This upright rod turns the two latch hooks of a fireplace door from one handle. Heights are from the handle's underside:

- handle 0 to 8
- lower hook 69 to 75, with a loose sleeve between it and the handle
- lower bearing 95 to 103
- upper bearing 367 to 375
- upper hook 375 to 381

The bearings are 12.3 mm holes. Handle and hooks have 12.2 mm holes with two flats, 9.2 mm apart, and must be held on endwise. A spring between lower hook and lower bearing pushes the rod down with 200 N, so the upper hook rides on its bearing.

The hand gives up to 60 N at a radius of 126 mm. Each hook pulls 260 N sideways, the same way as the hand when closing. The rod is warm and dry, and is turned several times a day. 1,000 a year.

I saw the rod from 12 mm bright bar in 11SMnPb30, which turns, taps and mills cleanly, and have it zinc plated. It needs no turning along its length.

Two flats, 9 mm apart, drive the parts. At the bottom they run 74 mm, through handle, sleeve and lower hook, and end in a shoulder at the hook's upper face. At the top they are 5 mm long.

The rod is 379 mm long and stops 1 mm inside the handle's and the upper hook's outer faces. A washer under an M5 end bolt therefore clamps each stack against its shoulder. The threads are 14 mm deep in 17 mm holes.

The worst bending is at the lower bearing: 60 x 91 + 260 x 23 = 11.4 Nm, or 67 MPa in the round section. Torsion at the drilled flats is under 60 MPa. Bright-drawn bar yields above 300 MPa.

CAD program (CadQuery, mm):

```python
"""Lock rod, upright as fitted; the handle's underside is at z = 183."""

import cadquery as cq

END_PLAY = 1
ROD_D = 12
ROD_FLATS = 9
ROD_THREAD = 14
HOOK_Z = (252, 558)
HOOK_T = 6
HANDLE_Z = 183
ROD_Z0, ROD_Z1 = HANDLE_Z + END_PLAY, HOOK_Z[1] + HOOK_T - END_PLAY
ROD_FLAT_SPANS = [(ROD_Z0, HOOK_Z[0] + HOOK_T), (HOOK_Z[1], ROD_Z1)]
HANDS = (1, -1)

rod = cq.Workplane("XY", origin=(0, 0, ROD_Z0)).circle(ROD_D / 2).extrude(ROD_Z1 - ROD_Z0)

for z0, z1 in ROD_FLAT_SPANS:
    flats = (
        cq.Workplane("XY", origin=(0, 0, z0))
        .pushPoints([(0, h * (ROD_FLATS + ROD_D) / 2) for h in HANDS])
        .rect(ROD_D, ROD_D)
        .extrude(z1 - z0)
    )
    rod = rod.cut(flats)

for end in ("<Z", ">Z"):
    rod = rod.faces(end).workplane(origin=(0, 0, 0)).hole(5, ROD_THREAD)  # M5
    rod = rod.faces(end).workplane(origin=(0, 0, 0)).hole(4.2, ROD_THREAD + 3)

result = rod
```
